Two small clamps hold an encoder's mounting ring on the rear shield of a servo motor. Slacken them and the ring turns for adjustment; tighten them and it stays. That makes 8,000 a year.

The ring is a plastic disc 42 mm in diameter and 2 mm thick, lying flat on the shield. A raised rim of 38 mm outside diameter stands on it and must not be pinched. The shield has an M3 thread 24.2 mm from the ring's centre on each side. The screw is an M3 pan head with a captive spring washer, 3.2 mm high together.

Above the ring is the encoder, 40 mm in diameter and 7.5 mm from the shield's face. The screws stand just outside its edge, where a driver reaches them, and their heads must stay lower than its face. The motor is dry inside and gets warm. Fitters will handle these loose during repairs.

A round clamp works at whatever angle a fitter drops it in, and it can be turned complete from bar. Free-cutting steel suits that; zinc plating protects it.

It has a foot and a brim. The foot is 6 mm across, so it stands 0.2 mm outside the ring. The 10 mm brim reaches 1.8 mm over the ring's edge and stops 0.2 mm short of the raised rim. At 1.5 mm thick, the brim puts the top of the screw at 6.7 mm, lower than the encoder's face.

The foot is only 1.75 mm long against the ring's 2 mm. It ends 0.25 mm above the shield, so the brim meets the ring first. The ring lies under one side only, so the clamp then tips by about 2° until the far edge of its foot rests on the shield. That edge, inside its chamfer, is 2.8 mm from the screw's axis and the ring's edge 3.2 mm, so the ring gets 2.8 / 6, just under half, of the screw's force. That is enough: with 500 N in each screw, each clamp presses the ring with 233 N, and at a friction of 0.2 the pair holds 2 x 233 x 0.2 x 21 mm = 1.96 N m, far more than an encoder's drag. The hole is 3.4 mm, normal clearance for M3.

Left sharp, the turned edges could cut a fitter's fingers. All outside edges and both mouths of the hole are therefore chamfered by 0.2 mm, which the same turning does.

CAD program (CadQuery, mm):

```python
"""Cleat. Its foot ends just short of the shield, so that the screw draws its brim onto the encoder ring."""

import cadquery as cq

CLEAR = {2.5: 2.7, 3: 3.4, 5: 5.5, 6: 6.6}  # clearance holes, ISO 273
RING_T = 2
CLEAT_M = 3
CLEAT_D = 10
CLEAT_T = 1.5
CLEAT_FOOT_D = 6
CLEAT_DRAW = 0.25
CLEAT_EDGE = 0.2  # chamfer of outside edges and hole mouths, as fitters handle it loose

hole, foot, brim, top = CLEAR[CLEAT_M] / 2, CLEAT_FOOT_D / 2, CLEAT_D / 2, RING_T + CLEAT_T

cleat = (
    cq.Workplane("XZ")
    .polyline([
        (hole + CLEAT_EDGE, CLEAT_DRAW), (foot - CLEAT_EDGE, CLEAT_DRAW), (foot, CLEAT_DRAW + CLEAT_EDGE), (foot, RING_T),
        (brim - CLEAT_EDGE, RING_T), (brim, RING_T + CLEAT_EDGE), (brim, top - CLEAT_EDGE), (brim - CLEAT_EDGE, top),
        (hole + CLEAT_EDGE, top), (hole, top - CLEAT_EDGE), (hole, CLEAT_DRAW + CLEAT_EDGE),
    ])
    .close()
    .revolve(360, (0, 0, 0), (0, 1, 0))
)

result = cleat
```
